Inside a hollow lifting screw, a second screw has to pass on its torque while it moves 200 mm along the axis. Your part lines the hollow screw and does that.

Measure from the hollow screw's foot. Its bore is 23 mm and its length 261.5 mm. A 4 mm pin crosses it 5 mm up, and that pin is the only thing that holds your part.

The second screw carries a brass hexagon, 17 mm across flats and 16 mm long, whose lower face moves between 46.5 and 246.5 mm. It is put in from the top. The two screws are not perfectly in line, so leave the liner's top free to follow.

Torque is about 2 N m with a firm hand on the crank. The shop cannot broach. 3,000 a year.

A long hexagon bore without broaching means an extrusion. 6063-T6 is easily pressed to this section, and anodising gives the brass a hard face to slide on.

The bore is 17.4 mm across flats, 0.4 mm over the hexagon, with 0.6 mm corner radii. The outside is 22.5 mm, so the liner lies 0.5 mm loose in the screw. Pinned only at the foot, its top can lean toward the hexagon. Between those two sizes the wall is 2.55 mm at the flats and 1.3 mm at the corners.

It is cut to 261 mm, just short of the screw. At the end of travel 14.5 mm of the hexagon's length is still inside. A 45° cone opens the mouth to 20.5 mm, wider than the bore's corners, so the hexagon finds its way in at assembly. The 4 mm pin hole runs square to two flats, 5 mm from the foot.

The model, in OpenSCAD:

```openscad
// Drive liner.

$fn = 96;
EPS = 0.01;

CLOSED = 305;  // over the plates
STAGE_STROKE = 200;  // of each stage
LEAD_IN = 0.5;
PLATE_T = 3;
TOP_PLATE_Z = CLOSED - PLATE_T;
EDGE_R = 0.6;
TOP_BEARING_H = 9;  // 51101
LOW_BEARING_H = 11;  // 51106
SUPPORT_T = 2.5;
PIN_D = 4;  // ISO 8752 spring pins
HOUSING_WEB = 3;
TOP_BEARING_Z = TOP_PLATE_Z - HOUSING_WEB - TOP_BEARING_H;
COLLAR_H = 4;
UPPER_NUT_L = 18;
UPPER_NUT_Z = TOP_BEARING_Z - COLLAR_H - UPPER_NUT_L;
DRIVER_AF = 17;
DRIVER_PLAY = 0.4;
CARRIER_WEB = 5;
CARRIER_WELL_DEPTH = 9;
LOW_BUSH_Z = UPPER_NUT_Z - CARRIER_WELL_DEPTH;
CARRIER_Z = LOW_BUSH_Z - CARRIER_WEB;  // the face that lies on the thrust bearing
HOLLOW_BORE = 23;
HOLLOW_BAND_H = 5;
HOLLOW_TOP = UPPER_NUT_Z - 1;
LOW_BEARING_Z = CARRIER_Z - LOW_BEARING_H;
SUPPORT_Z = LOW_BEARING_Z - SUPPORT_T;
LOWER_NUT_L = 20;
LOWER_NUT_Z = SUPPORT_Z - HOLLOW_BAND_H - LOWER_NUT_L;
STOP_L = 10;
HOLLOW_Z = LOWER_NUT_Z - STAGE_STROKE - STOP_L;
HOLLOW_L = HOLLOW_TOP - HOLLOW_Z;
LINER_PLAY = 0.5;  // only the pin near the foot holds the liner, so its top follows the brass hexagon
LINER_D = HOLLOW_BORE - LINER_PLAY;
LINER_AF = DRIVER_AF + DRIVER_PLAY;
LINER_L = HOLLOW_L - LEAD_IN;
LINER_MOUTH = 20.5;

// A round extrusion with a hexagon bore, in which the brass hexagon runs.
module liner_section() {
    difference() {
        circle(d = LINER_D);
        offset(r = EDGE_R)
            offset(delta = -EDGE_R)
                circle(r = LINER_AF / 2 / cos(30), $fn = 6);
    }
}

module liner() {
    difference() {
        linear_extrude(LINER_L)
            liner_section();
        translate([0, 0, LINER_L - LINER_MOUTH / 2])
            cylinder(h = LINER_MOUTH / 2 + EPS, r1 = 0, r2 = LINER_MOUTH / 2 + EPS);
        translate([0, 0, STOP_L / 2])
            rotate([90, 0, 0])
                cylinder(h = LINER_D + 2, d = PIN_D, center = true);
    }
}

liner();
```
